Two side plates form the head at the end of a lifting arm's parallel bars, and this is one of them. The datum is the lower hinge pin; the upper pin is 250 mm straight above it. Both pins sit in bushes of 32 mm outside diameter pressed into the plate. The vertical elbow axis is 140 mm in front of the pins. Its housing is carried by a cross plate that rests on the side plates' upper edges, 292 mm above the datum, from 70 to 210 mm in front. Stretched out, the outer arm tilts the head with 1.4 kNm; swung sideways, it twists it with 1.2 kNm and puts about 5 kN on each pin hole. The bushes in both side plates must line up after welding. The deburring tumbler takes pieces up to 300 mm. Needed: 300 a year.

The plate joins two pins to a wide top edge, so its outline is broad above and tapers to the lower pin. It measures 257 × 342 mm and is laser-cut from 9.53 mm S355, which welds without fuss.

Stress is low: 5 kN on a 32 mm bush in 9.53 mm of plate is 16 MPa. The thickness serves the bush, which needs enough seat to stand square. At least 26 mm of plate remains round each hole.

Two plates welded into a box will not keep their holes in line, so the 32 mm seats are bored through the pair after welding. The program draws them finished; the laser cuts them to only 28 mm, which leaves 2 mm a side to bore. The corners near the pins are rounded to 20 mm. The plate is too long for the tumbler, so a 0.5 mm chamfer is milled round the rim on both faces before it is welded and painted.

CAD program (FreeCAD, mm):

```python
"""Head plate."""

import FreeCAD as App
import Part
from FreeCAD import Vector

T10 = 9.53
EDGE_BREAK = 0.5  # chamfer on the cut edges that a hand meets
PIVOT_GAP = 250
PIN_BUSH_SEAT = 32
HEAD_OUTLINE = [(-210, 292), (-210, 122), (-30, -50), (18, -50), (47, -24), (47, 292)]
ELBOW_X = -140


def rim_edges(plate):
    """The cut outline of a plate, on both of its faces."""
    return [e for e in plate.Edges if e.BoundBox.ZLength < T10 / 2]


points = [Vector(x, y, 0) for x, y in HEAD_OUTLINE]
outline = Part.makePolygon(points + points[:1])
plate = Part.Face(outline).extrude(Vector(0, 0, T10))

corners = [
    e for e in plate.Edges
    if e.BoundBox.ZLength > T10 / 2 and e.CenterOfMass.x > ELBOW_X
]
plate = plate.makeFillet(20, corners)
plate = plate.makeChamfer(EDGE_BREAK, rim_edges(plate))

for y in (0, PIVOT_GAP):
    plate = plate.cut(Part.makeCylinder(PIN_BUSH_SEAT / 2, T10 + 2, Vector(0, y, -1)))

result = plate
Part.show(result)
```
